On the port rim of a display submarine stands a small dummy equipment box. Its lid is flat, 31 x 32 mm, and closed. I want something on top that reads as an air vent from a few metres away and from the cameras above.

It is only for looks: no air passes, and the lid must not be pierced. It must not trap air as the boat dives, since that would upset the trim, and it must survive being wiped and knocked by a hand. Leave a visible border of the lid all round. It lives in fresh water. One a year.

A dummy vent needs shadows rather than a passage. A block of 17 x 25 x 5 mm therefore carries fifteen square pockets, 3 mm wide and 3 mm deep, in three rows of five. As deep as they are wide, they look dark from most angles.

The pockets open upward, but they are so narrow that surface tension can hold a bubble in each as water comes over. Launched dry, the vent therefore misses the demand that it trap no air. All fifteen hold 15 x 3 x 3 x 3 = 405 mm3, so trapped air lifts 0.4 g at most, too little to upset the trim of a 12 kg boat; even so, the pockets must be filled with water from a wet brush before each dive. Below them 2 mm of solid material remains, which gives a whole underside for bonding to the lid. The bars between them are 1.5 mm wide and the border is 2 mm or more, stout enough for a wiping hand.

The block leaves at least 3.5 mm of lid showing on every side. It is printed in nylon powder, where square blind pockets cost nothing extra, and its upright corners are rounded to 1.5 mm.

CAD program (build123d, mm):

```python
"""Vent."""

from build123d import *

CUT = Mode.SUBTRACT


def slab(length, width, z0, z1, corner=0, mode=Mode.ADD, at=Location()):
    """A centred block with round upright corners."""
    with BuildSketch(at * Pos(0, 0, z0)) as outline:
        RectangleRounded(length, width, corner) if corner else Rectangle(length, width)
    extrude(outline.sketch, z1 - z0, mode=mode)


def perforation(xs, ys, size, keep=lambda x, y: True):
    return [Pos(x, y) * Face.make_rect(size, size) for x in xs for y in ys if keep(x, y)]


def spaced(count, pitch):
    return [(k - (count - 1) / 2) * pitch for k in range(count)]


with BuildPart() as part:
    slab(17, 25, 0, 5, 1.5)
    extrude([Pos(0, 0, 5) * hole for hole in perforation(spaced(3, 4.5), spaced(5, 4.5), 3)], -3, mode=CUT)

result = part.part
```
